A satellite receiver sits on top of a galvanised steel mast on an orchard machine. The part between them is needed 100 times a year.

- Mast: tube 42.4 × 2.6 mm, cut square. It has a 6.6 mm hole in one side, 15 mm below the end, for an M6 screw.
- Receiver: 0.35 kg, flat underside, four M4 threads 8 mm deep on a 58 mm circle, one toward each corner of its square housing, screwed from below.
- The receiver's plug, up to 16 mm in diameter, hangs down 46.7 mm from the mast's axis.
- The receiver stands turned 53° from the machine's axes, anticlockwise seen from above; the mast's hole faces straight ahead.
- Rain, sun and vibration.

The receiver is light, so fit and access decide the shape. A spigot inside the mast leaves the outside free for screws and plug.

The mast's bore is 37.2 mm before galvanising. The spigot is 36.4 mm, because zinc narrows the bore and runs unevenly. It is 30 mm long, with the M6 thread across it at half its length, turned so that the receiver comes out at 53°.

The flange is 70 mm across and 6 mm thick. It covers the heads of the M4 screws on their 58 mm circle, and these heads clear the mast by 4 mm. A larger flange would crowd the plug, which now has about 4 mm. The 4.5 mm holes give the screws play.

An 18 mm bore runs right through. The piece is round apart from its holes, so it is turned from 6061-T6, then drilled, tapped and anodised.

The model, in CadQuery:

```python
"""Mast cap."""

import math
import cadquery as cq

MAST_D = 42.4
MAST_T = 2.6
MAST_TOP = 2522
MAST_SCREW_Z = 2507
MAST_CAP_D, MAST_CAP_T, RECEIVER_PCD = 70, 6, 58
RECEIVER_TURN = 53
CLEAR = {3: 3.4, 4: 4.5, 5: 5.5, 6: 6.6, 8: 9, 10: 11, 12: 13.5}


def sin(a):
    return math.sin(math.radians(a))


def cos(a):
    return math.cos(math.radians(a))


MAST_BORE = MAST_D - 2 * MAST_T
CAP_SCREW_TURN = 270 - RECEIVER_TURN

spigot = (
    cq.Workplane("XY")
    .circle((MAST_BORE - 0.8) / 2)
    .extrude(-30)
    .faces("<Z")
    .edges()
    .chamfer(1)
)

screw_hole = (
    cq.Workplane(
        cq.Plane(
            origin=(0, 0, MAST_SCREW_Z - MAST_TOP),
            xDir=(0, 0, 1),
            normal=(cos(CAP_SCREW_TURN), sin(CAP_SCREW_TURN), 0),
        )
    )
    .circle(6 / 2)
    .extrude(MAST_D)
)

cap = (
    cq.Workplane("XY")
    .circle(MAST_CAP_D / 2)
    .extrude(MAST_CAP_T)
    .edges("%CIRCLE")
    .chamfer(0.5)
    .union(spigot)
    .faces(">Z")
    .workplane(origin=(0, 0, 0))
    .hole(18)
    .edges(cq.selectors.RadiusNthSelector(0))
    .chamfer(0.5)
    .faces(">Z")
    .workplane(origin=(0, 0, 0))
    .polarArray(RECEIVER_PCD / 2, 45, 360, 4)
    .hole(CLEAR[4])
    .cut(screw_hole)
)

result = cap
```
